500 a year of a hollow bend that joins a robot's elbow joint to its forearm tube.

**Face A** lies in z = 0, looks toward −z and meets a Ø90 joint. Its pilot is Ø65.96 × 9.7, with six cone seats 5.2 mm behind the face, at 30° from +x and every 60°. A Ø4 dowel on Ø58, 75° from +x toward −y, stands 3 mm out of the pilot's end.

**Face B** is centred at x = 60, z = 55, looks toward +x and meets a Ø76 tube. Its pilot is Ø51.96 × 9.7, with four cone seats 5.2 mm behind the face, at 45° from +z and every 90°. A Ø3 dowel on Ø45, 75° from +z toward −y, also stands out 3 mm.

M6 cone-point screws must draw both pilots in from outside. A Ø4.2 cable bundle passes through. The joint's peak is 107 N m. The zero position should be readable at face A. The outside is seen, touched and splashed.

A closed room in a bend needs a core that can be broken out, so the elbow is sand-cast in A356. At 500 a year a pattern is enough. Faces, recesses and threads are machined, and the outside is painted.

The wall is 4 mm. At the Ø76 end that gives about π × 36² × 4 = 16,300 mm³, so 107 N m makes under 7 MPa. The middle swells by 2.5 mm and shifts 5.5 mm outward, which opens the tight inside of the bend.

Each end wall is 15 mm deep: a 10 mm recess for the pilot and a 5 mm floor with a cable mouth, Ø22 or Ø18. The dowel holes leave only 1.1 mm of that floor, so they are cut flat-bottomed.

The necks are 12 mm thick for the M6 threads. These lie 5.5 mm behind the faces, 0.3 mm past the cone seats, and so pull the pilots home. Two notches at face A mark zero.

CAD program (FreeCAD, mm):

```python
"""Elbow."""

import math
import FreeCAD as App
import Part
from FreeCAD import Vector

PIN_PLAY = 0.03
LEAD = 0.5
RIM_BREAK = 0.3  # round each machined face of the castings
MARK_W = 1.5
MARK_DEPTH = 0.4
FACE_MARK_L = 2
RECESS_DEPTH = 10
CONE_SCREW = 6
CONE_Z = -5.5
DOWEL_ANGLE = 75
DOWEL_OUT = 3


class Size:
    """One of the two sizes of joint module."""

    def __init__(s, r, branch_x, pilot, cone_screws, bolt, tube_od):
        s.r = r  # barrel and branch
        s.branch_x = branch_x
        s.pilot = pilot  # output flange, and its recess in the next link
        s.bolt = bolt  # flange to hub
        s.pilot_wall = s.bolt + 4
        s.pilot_r = (s.pilot - s.pilot_wall) / 2
        s.mouth = tube_od + 8
        s.cone_angles = [360 * (k + 0.5) / cone_screws for k in range(cone_screws)]


LARGE = Size(r=45, branch_x=55, pilot=66, cone_screws=6, bolt=4, tube_od=14)
SMALL = Size(r=38, branch_x=49, pilot=52, cone_screws=4, bolt=3, tube_od=10)
END_WALL = 15
ELBOW_X, ELBOW_OUT, ELBOW_SWELL, ELBOW_WALL = 60, 5.5, 2.5, 4
FLIP = App.Placement(Vector(0, 0, 0), App.Rotation(Vector(1, 0, 0), 180))


def circle_of(shape, angles):
    """Copies of a shape around the z axis."""
    return [shape.rotated(Vector(0, 0, 0), Vector(0, 0, 1), a) for a in angles]


def turned(profile):
    """A round piece from the corners (radius, z) of its half section."""
    points = [Vector(r, 0, z) for r, z in profile]
    face = Part.Face(Part.makePolygon(points + points[:1]))
    return face.revolve(Vector(0, 0, 0), Vector(0, 0, 1), 360)


def neck_holes(s, proud=0.5):
    """The threads of a coupling's screws, from so far outside the neck."""
    inner = s.pilot / 2 - 0.5
    hole = Part.makeCylinder(CONE_SCREW / 2, s.r + proud - inner, Vector(inner, 0, CONE_Z), Vector(1, 0, 0))
    return circle_of(hole, s.cone_angles)


def face_dowel_hole(s):
    """In the elbow's thin end walls its floor is flat."""
    r, drill_r = (s.bolt + PIN_PLAY) / 2, (s.bolt - 0.2) / 2
    depth = DOWEL_OUT + 0.2
    deep = depth + 0.7
    hole = turned([(0, 0), (r, 0), (r, -depth), (drill_r, -depth), (drill_r, -deep), (0, -deep)])
    return circle_of(hole.translated(Vector(s.pilot_r, 0, -RECESS_DEPTH)), [DOWEL_ANGLE])


def joint_face_recess(s):
    """The recess for a pilot, with the cable mouth in its middle."""
    return turned([(0, 0), (s.pilot / 2 + LEAD, 0), (s.pilot / 2, -LEAD), (s.pilot / 2, -RECESS_DEPTH),
                   (s.mouth / 2, -RECESS_DEPTH), (s.mouth / 2, -END_WALL - 1), (0, -END_WALL - 1)])


def zero_marks(r, angles, length=FACE_MARK_L):
    """Notches in the rim of a face."""
    mark = Part.makeCylinder(MARK_W / 2, length + 1, Vector(r + MARK_W / 2 - MARK_DEPTH, 0, -length))
    return circle_of(mark, angles)


def break_rims(r):
    """The ring that chamfers the rim of a round face."""
    return turned([(r - 2 * RIM_BREAK, RIM_BREAK), (r + RIM_BREAK, -2 * RIM_BREAK), (r + RIM_BREAK, RIM_BREAK)])


# each face's z points out of the elbow
ELBOW_FACES = ((LARGE, FLIP),
               (SMALL, App.Placement(Vector(ELBOW_X, 0, LARGE.branch_x), App.Rotation(Vector(1, 0, 1), 180))))


def elbow_line(share):
    """The plane across the elbow, from 0 at the joint to 1 at the forearm."""
    a = share * math.pi / 2
    return App.Placement(Vector(ELBOW_X * (1 - math.cos(a)), 0, LARGE.branch_x * math.sin(a)),
                         App.Rotation(Vector(0, 1, 0), share * 90))


def elbow_body(wall=0):
    sections = []
    for share in (k / 8 for k in range(9)):
        fullness = math.sin(math.pi * share) ** 2
        r = LARGE.r + (SMALL.r - LARGE.r) * share * share * (3 - 2 * share) + ELBOW_SWELL * fullness - wall
        section = Part.Wire([Part.makeCircle(r, Vector(-ELBOW_OUT * fullness, 0, 0))])
        section.Placement = elbow_line(share)
        sections.append(section)
    body = Part.makeLoft(sections, True, False, False, 8)
    if wall:  # the cored room stops at the two end walls
        room = Part.makeBox(200, 200, 200, Vector(ELBOW_X - END_WALL - 200, -100, END_WALL))
        body = body.common(room).Solids[0]
        ends = [face for face in body.Faces if isinstance(face.Surface, Part.Plane)]
        body = body.makeFillet(2, [edge for end in ends for edge in end.Edges])
    return body


piece = elbow_body().cut(elbow_body(ELBOW_WALL))
for s, face in ELBOW_FACES:
    cutters = [joint_face_recess(s), break_rims(s.r)] + face_dowel_hole(s) + neck_holes(s, ELBOW_WALL)
    if s is LARGE:
        cutters += zero_marks(s.r, (0, 180))
    for cutter in cutters:
        piece = piece.cut(cutter.transformed(face.toMatrix()))

result = piece
Part.show(result)
```
